A pneumatic drive pushes a hot pressing head through this plate; it's the left-hand one. Datum is the drive axis, x across and y to the rear.

- At (0, 0) an M16 rod coupling is bolted through and pushes with 1.87 kN.
- At (±52, 0) two 20 mm guide rods stand on the drive side, each with an M10 thread in its end. They must stay parallel and 104 mm apart.
- The head hangs on M10 studs at (-52, -38), (52, -38), (-52, 85) and (52, 34). They need 1 mm of play all round, to set its tilt.

When the head is home, the plate's lower face is 36 mm from the drive's mouth, and 25 mm must stay free for a finger between plate and mouth. 40 a year, for a million strokes each.

The finger gap allows at most 11 mm of thickness, so I take 10 mm S235 and check it. Half the push at 52 mm is 48.6 N m. Across the middle the plate is 155 mm deep less the 17 mm coupling hole, which gives 21 MPa.

The outline and plain holes are laser cut. The stud holes are 12 mm, for the tilt. One corner is cut back near the stud at (52, 34).

A laser-cut hole isn't true enough to align guide rods. So each rod gets a milled seat, 20 mm wide and 4 mm deep, with a 0.5 mm lead-in. Both are cut in one set-up, which fixes their pitch, and their flat floors hold the rods square. Under each seat, 6 mm remains for the M10 screw to clamp against.

A plain plate would miss the finger gap at three studs. All but the one at (-52, 85) lie under the drive's mouth, and on a plain plate their nuts and ends would stand 8.5 mm high: 36 - 10 - 8.5 leaves 17.5 mm, not 25. So each of the three holes has a counterbore on the drive side, 26 mm wide and 5 mm deep. It takes a thin M10 nut, 5 mm high, and leaves 5 mm of plate for the nuts to clamp. I ask the head's designer to make these three studs 8.5 mm shorter. They then end flush, and 26 mm stays free. Thin nuts will do there, as the push goes through the nuts under the plate.

CAD program (build123d, mm):

```python
"""Carrier plate left."""

import functools
import math
from build123d import *

CLEAR = {3: 3.4, 4: 4.5, 5: 5.5, 6: 6.6, 8: 9, 10: 11}
CARRIER_T = 10
CARRIER_OUTLINE = ((-68, -54), (68, -54), (68, 44), (24, 101), (-68, 101))
STUDS = ((-52, -38), (52, -38), (-52, 85), (52, 34))
SUNK_STUDS, STUD_COUNTERBORE = STUDS[:2] + STUDS[3:], (26, 5)  # those under the drive's mouth; diameter and depth for a thin nut
ROD_SEAT = 4
GUIDE_D = 20
GUIDE_X = 52


def post(d, z0, z1, place=Location(), mode=Mode.ADD):
    with Locations(place * Pos(0, 0, (z0 + z1) / 2)):
        Cylinder(d / 2, abs(z1 - z0), mode=mode)


def pierce(d, points):
    with Locations(*points):
        Circle(d / 2, mode=Mode.SUBTRACT)


GUIDES = [(-GUIDE_X, 0), (GUIDE_X, 0)]
LEAD_IN = 0.5


@functools.cache
def make_carrier_plate_left():
    with BuildPart() as plate:
        with BuildSketch() as plan:
            Polygon(*CARRIER_OUTLINE, align=None)
            fillet(plan.vertices(), 5)
            pierce(17, [(0, 0)])
            pierce(CLEAR[10], GUIDES)
            pierce(CLEAR[10] + 1, STUDS)
        extrude(amount=CARRIER_T)
        for x, y in GUIDES:  # seats that set the rods' pitch and hold them square
            post(GUIDE_D, CARRIER_T - ROD_SEAT, CARRIER_T, Pos(x, y, 0), Mode.SUBTRACT)
        for x, y in SUNK_STUDS:  # counterbores that keep nuts and stud ends out of the finger gap
            post(STUD_COUNTERBORE[0], CARRIER_T - STUD_COUNTERBORE[1], CARRIER_T, Pos(x, y, 0), Mode.SUBTRACT)
        chamfer([edge for edge in plate.edges().filter_by(GeomType.CIRCLE).group_by(Axis.Z)[-1] if math.isclose(edge.radius, GUIDE_D / 2)], LEAD_IN)
    return plate.part


result = make_carrier_plate_left()
```
